This hollow shaft joins a robot joint's motor to its reducer; 1,000 are needed a year. Distances run back from the reducer's input face.

- Reducer input: 52 mm bore, six M4 threads on a 58 mm circle. The screws must go in from behind.
- Magnet ring: 87 mm bore, from 5.5 to 32.5 mm.
- Bearing 30 x 37 x 4 inside the shaft, from 25.5 to 29.5 mm; its outer ring turns with the shaft. It carries an output tube, 32 mm across in front of it and 30 mm behind.
- Bearing 40 x 52 x 7, from 37.6 to 44.6 mm; its inner ring turns with the shaft.
- Brake between 47 and 67 mm; its disc has a 38.04 mm bore with two flats 36.04 mm apart and must slide.
- Encoder ring: 35 mm bore, front end at 63.5 mm. The output tube's own encoder ring, 44 mm across, begins at 69.1 mm, and the shaft must end short of it.
- Motor torque 6 N m, about 10 at peak; brake 8 N m; 3,200 rpm.

Everything behind the magnets has to slide on from the tail, so the outside steps down toward it: 42.5, 40, 38 and 35 mm. I turn it from heat-treated 42CrMo4, mill the two flats, drill it, and grind the seats last. Steel expands with the bearings and stands up to the brake disc sliding on its flats.

Stress decides little. At the flats the wall is 2.5 mm, and 8 N m gives about 2 MPa in shear.

Each bearing ring that turns with the shaft gets a 0.012 mm press: a 40.012 mm journal outside and a 36.988 mm seat inside. The magnet seat is 86.9 mm, which leaves 0.1 mm for adhesive, and a 91 mm collar stops the ring. A 3 mm pilot of 51.96 mm centres the shaft in the reducer. Six 4.5 mm holes run through the thick middle, so the screws enter from behind. The 31 mm bore clears the output tube by 0.5 mm all round.

The model, in OpenSCAD:

```openscad
// Shoulder rotor shaft. The reducer's input face is at z = 29, and z runs toward the reducer, so the brief's distances run toward -z from there.

$fn = 192;

SLIP = 0.04;  // spigots and pilots, off the shaft
CLOSE = 0.02;  // code rings and sliding bearing rings, off the shaft
BEARING_PRESS = 0.012;  // on the ring that spins; the other ring slides, and the bearings have C3 clearance
BOND = 0.1;  // play of a bonded seat
LEAD_IN = 0.5;
RUNNING_GAP = 2;
CLEARANCE = 4.5;  // M4

front = 95;  // z of the housing's front face
gear_length = 73;
gear_sunk = 7;  // how far the reducer's output reaches into the output flange
gear_input = 52;  // bore of the reducer's hollow input shaft
input_screws = [58, 6];  // circle, count
motor = [130, 25, 6.5, 102, 87];  // stator diameter, stack, end winding, stator bore, rotor bore
bearing = [40, 52, 7];  // of the rotor's tail: bore, outside, width
tube_bearing = [30, 37, 4];  // between the rotor and the hollow output shaft
spring = 2.4;  // wave spring's working height
shaft = [38, 31, 36, 35];  // rotor shaft's tail: outside, bore, across the brake's flats, code ring's seat
brake = 20;  // length

POST = 6;  // standoffs under the boards
READ_GAP = 1.4;  // code rings to the encoder board; its sensors are 0.9 high
CODE_RING = 2.5;
PILOT = 3;
RING_HUB = POST - READ_GAP + 3.5;  // length of the motor's code ring

lip = front + RUNNING_GAP / 2;  // the output flange's back
face = lip + gear_sunk;  // the reducer's output face
gear_back = face - gear_length;
input_face = gear_back - 1;
stack_front = gear_back - 1 - motor[2];
stack_back = stack_front - motor[1];
hub = stack_back - 1;  // rear face of the magnets' seat
tube_bearing_z = hub + 3;
wall_front = stack_back - motor[2] - 1;
wall_back = wall_front - bearing[2] - 1;
rear_bearing = wall_back + spring;
brake_back = wall_back - brake;
ring_face = brake_back - POST + READ_GAP;

eps = 0.01;

function toward(a, b, distance) =
    let (p = [a[0], a[1]], q = [b[0], b[1]])
    p + distance * (q - p) / norm(q - p);

// A closed outline through corners: [u, v] or [u, v, chamfer].
module outline(corners) {
    n = len(corners);
    polygon([
        for (i = [0 : n - 1])
            let (corner = corners[i])
            each len(corner) > 2
                ? [toward(corner, corners[(i + n - 1) % n], corner[2]),
                   toward(corner, corners[(i + 1) % n], corner[2])]
                : [corner]
    ]);
}

// From the tail: the code ring's seat, the brake's, the journal, the magnets' seat and the pilot; inside, the tube bearing's seat.
module rotor_shaft_profile() {
    end = shaft[0] / 2;
    bore = shaft[1] / 2;
    ring = (shaft[3] - CLOSE) / 2;
    journal = (bearing[0] + BEARING_PRESS) / 2;
    shoulder = bearing[0] / 2 + 1.25;
    seat = (motor[4] - BOND) / 2;
    collar = motor[4] / 2 + 2;
    pilot = (gear_input - SLIP) / 2;
    race = (tube_bearing[1] - BEARING_PRESS) / 2;
    floor_z = tube_bearing_z;
    tail = ring_face + CODE_RING + 1;
    stop = ring_face + RING_HUB;
    rear = rear_bearing + bearing[2];
    magnets = stack_front + 1;
    nose = input_face + PILOT;
    lead = floor_z + tube_bearing[2] + 1;

    outline([
        [bore, tail, 0.2], [ring, tail, 0.3], [ring, stop], [end, stop],
        [end, wall_back], [journal, wall_back + 1], [journal, rear],
        [shoulder, rear], [shoulder, hub], [seat, hub, LEAD_IN],
        [seat, magnets], [collar, magnets], [collar, input_face, LEAD_IN],
        [pilot, input_face], [pilot, nose, 0.3], [race + 0.25, nose, 0.2],
        [race + 0.25, lead + 1], [race, lead], [race, floor_z],
        [race - 1.2, floor_z], [race - 1.2, floor_z - 0.5], [bore, floor_z - 0.5]
    ]);
}

module brake_flats() {
    for (angle = [0, 180])
        rotate([0, 0, angle])
            translate([shaft[2] / 2, -shaft[0] / 2, wall_back - brake])
                cube([shaft[0], shaft[0], brake]);
}

module rotor_shaft_holes() {
    for (k = [0 : input_screws[1] - 1])
        rotate([0, 0, 360 * k / input_screws[1]])
            translate([input_screws[0] / 2, 0, hub - eps])
                cylinder(d = CLEARANCE, h = input_face - hub + 2 * eps, $fn = 96);
}

difference() {
    rotate_extrude() rotor_shaft_profile();
    brake_flats();
    rotor_shaft_holes();
}
```
